This gear turns the shaft of a crawler's camera lift and also stops it at both ends of its travel, with the arms 4.5° and 70.5° above level; 150 a year are needed, for a greased room in dry gas. A pinion of module 1, 17 teeth and 8 mm width lies 39.5 mm from the shaft, 29° below level to the rear, and a clutch limits the shaft's torque to 22 N m; the stops are a wall 20 mm ahead of the shaft's axis and a 4 mm aluminium plate whose edge is 16.5 mm behind it, both upright and below the shaft, while the lid leaves 23 mm above. The arms point ahead, and the shaft's 5 mm key stands square to them, straight up when they are level. Along the 17 mm shaft, from a collar toward the crawler's right, the pinion takes 0 to 8 mm, the plate 9 to 13 mm, and a 24 x 30 x 3 ring magnet for the angle probe ends at 27.5 mm.

Centres of 39.5 mm with a 17-tooth pinion ask for 62 teeth. A whole wheel, 64 mm across, would hit both the wall ahead and the lid, so it is hobbed whole and then cut down to 14 teeth. The 66° of travel uses 11.4 pitches. At 22 N m the teeth carry 710 N, and bending is 710 / (8 × 1 × 0.42) = 211 MPa, hence 42CrMo4.

The stop lug stands beside the teeth, 4.5 mm thick and 29 mm in radius. Its two faces are cut so that each lies flat on its wall at the end angle. The force acts about 16 mm from the axis, so it is near 1.4 kN, and on roughly 49 mm² that stays below 30 MPa.

A 28 mm hub carries an M4 set screw that holds the gear against the collar. A 23.94 mm seat at its end takes the magnet.

The model, in FreeCAD:

```python
"""Lift sector.

The part's z is the shaft's axis: the collar is at z = 20, the magnet ends at z = -7.5, and the key lies on +x.
Names in _Y and _Z, BRACKET_FRONT and KEY_ANGLE are in the crawler's axes instead: y to the rear, z up.
"""

import math
import FreeCAD as App
import Part
from FreeCAD import Vector

Y, Z = Vector(0, 1, 0), Vector(0, 0, 1)
LEAD_IN = 0.5
LIFT_ROOM_Y = (-63, -4)
LIFT_Y = -43
LIFT_ANGLE = 53
LIFT_STOPS = (4.5, 70.5)
LIFT_TEETH, LIFT_MESH = (17, 62), -29  # module 1; the pinion's direction from the shaft
SECTOR_SPAN, SECTOR_X, LIFT_GEAR_W = (-21.5, -7.5), 12, 8  # the span is in pitches from the key, and ends in a gap each way
STOP_X, STOP_R, SECTOR_HUB_X, SECTOR_HUB_R = 7.5, 29, -4.5, 14
LIFT_MAGNET = (24, 30, 3)


def polar(r, angle):
    return Vector(r * math.cos(math.radians(angle)), r * math.sin(math.radians(angle)), 0)


PINION_Y = LIFT_Y + polar(sum(LIFT_TEETH) / 2, LIFT_MESH).x


def turned_by(vector, angle):
    return App.Rotation(Z, angle).multVec(vector)


def chamfered(points):
    """The corners of an outline; a third number in a point chamfers that corner."""
    corners = []
    for before, here, after in zip(points[-1:] + points[:-1], points, points[1:] + points[:1]):
        spot = Vector(*here[:2])
        if len(here) > 2:
            corners += [spot + (Vector(*other[:2]) - spot).normalize() * here[2] for other in (before, after)]
        else:
            corners.append(spot)
    return corners


def turn(profile):
    """Revolves a profile of radius and height about z."""
    corners = [Vector(p.x, 0, p.y) for p in chamfered(profile)]
    return Part.Face(Part.makePolygon(corners + corners[:1])).revolve(Vector(), Z, 360)


def prism(corners, z, height):
    face = Part.Face(Part.makePolygon(corners + corners[:1]))
    return face.translated(Z * z).extrude(Z * height)


def waste(kept, z, height):
    """What goes from around the hub, outside the outline that is kept."""
    ring = Part.makeCylinder(SECTOR_TIP_R + 5, height, Z * z).cut(Part.makeCylinder(SECTOR_HUB_R, height, Z * z))
    ring = ring.rotated(Vector(), Z, 225)  # puts the seam inside the kept outline
    return ring.cut(prism(kept, z, height))


def keyway_reach(bore_d, width):
    return bore_d / 2 + width / 2 - 0.2


def hub_keyway(bore_d, width):
    """DIN 6885 keyway on the +x side of a bore."""
    return Part.makeBox(keyway_reach(bore_d, width), width, 400, Vector(0, -width / 2, -200))


def flank(module, teeth, backlash, r):
    """Half the angle that an involute tooth of 20 degrees takes at radius r."""
    pitch, alpha = module * teeth / 2, math.radians(20)
    involute = lambda a: math.tan(a) - a
    return math.degrees((math.pi * module / 2 - backlash) / (2 * pitch) + involute(alpha) - involute(math.acos(min(pitch * math.cos(alpha) / r, 1))))


def backlash(module):
    return 0.06 * module


def tooth_gap(module, teeth, z0, z1):
    """A gap of a spur gear, centred on +x."""
    pitch = module * teeth / 2
    root, tip = pitch - 1.25 * module, pitch + 1.05 * module
    foot = max(root + 0.2 * module, pitch * math.cos(math.radians(20)))
    half = lambda r: 180 / teeth - flank(module, teeth, backlash(module), r)
    edges = [Part.Arc(*(polar(r, -half(r)) for r in (foot, pitch, tip))).toShape()]
    edges += Part.makePolygon([polar(tip, -half(tip)), Vector(tip + module, 0, 0), polar(tip, half(tip))]).Edges
    edges.append(Part.Arc(*(polar(r, half(r)) for r in (tip, pitch, foot))).toShape())
    edges += Part.makePolygon([polar(foot, half(foot)), polar(root, 0.75 * half(foot)), polar(root, -0.75 * half(foot)), polar(foot, -half(foot))]).Edges
    return Part.Face(Part.Wire(edges)).translated(Z * z0).extrude(Z * (z1 - z0))


def tip_radius(module, teeth):
    return module * (teeth / 2 + 1)


SECTOR_END = SECTOR_X + LIFT_GEAR_W  # it stops on the shaft's collar
SECTOR_TIP_R = tip_radius(1, LIFT_TEETH[1])
LIFT_MAGNET_X = SECTOR_HUB_X - LIFT_MAGNET[2]
SECTOR = [(8.5, LIFT_MAGNET_X, LEAD_IN), (LIFT_MAGNET[0] / 2 - 0.03, LIFT_MAGNET_X, 0.3), (LIFT_MAGNET[0] / 2 - 0.03, SECTOR_HUB_X), (SECTOR_HUB_R, SECTOR_HUB_X, 0.3), (SECTOR_HUB_R, STOP_X),
          (STOP_R, STOP_X), (STOP_R, SECTOR_X), (SECTOR_TIP_R, SECTOR_X, 0.3), (SECTOR_TIP_R, SECTOR_END, 0.3), (8.5, SECTOR_END, 0.3)]
SECTOR_SCREW_X, BRACKET_FRONT = 1.5, PINION_Y - 18
KEY_ANGLE = 90 - LIFT_ANGLE  # where the shaft's keys point, from +y toward +z


def stop_pad(lift, wall, side):
    """Both ends of the lug's face that meets the wall at y flat on when the arms reach this angle."""
    away = wall - LIFT_Y
    return [turned_by(Vector(away, -lever, 0), lift - LIFT_ANGLE - KEY_ANGLE) for lever in (10, STOP_R + 1)[::side]]


def crossing(a, along_a, b, along_b):
    """Where two lines in the XY plane meet."""
    return a + along_a * ((b - a).cross(along_b).z / along_a.cross(along_b).z)


pitch_angle = 360 / LIFT_TEETH[1]
first, last = (pitches * pitch_angle for pitches in SECTOR_SPAN)
sector = turn(SECTOR)

# Only the gaps within the span, both ends included
gap = tooth_gap(1, LIFT_TEETH[1], SECTOR_X, SECTOR_END)
gap_count = round(SECTOR_SPAN[1] - SECTOR_SPAN[0]) + 1
sector = sector.cut([gap.rotated(Vector(), Z, first + i * pitch_angle) for i in range(gap_count)])

toothed = [polar(13, first - 80), polar(SECTOR_TIP_R - 2.5, first), polar(60, first), polar(60, last), polar(SECTOR_TIP_R - 2.5, last), polar(13, last + 80)]
sector = sector.cut(waste(toothed, SECTOR_X, LIFT_GEAR_W))

upper, lower = stop_pad(LIFT_STOPS[1], LIFT_ROOM_Y[0], 1), stop_pad(LIFT_STOPS[0], BRACKET_FRONT, -1)
tip = crossing(upper[0], upper[1] - upper[0], lower[1], lower[0] - lower[1])
roots = [turned_by(pad, by).normalize() * 13 for pad, by in ((upper[0], -60), (lower[1], 60))]
lug = [roots[0], upper[0], tip, lower[1], roots[1], Vector()]
sector = sector.cut(waste(lug, STOP_X, SECTOR_X - STOP_X))

sector = sector.cut(hub_keyway(17, 5))
sector = sector.cut(Part.makeCylinder(4 / 2, 7, Vector(0, SECTOR_HUB_R, SECTOR_SCREW_X), -Y))  # M4

result = sector
Part.show(result)
```
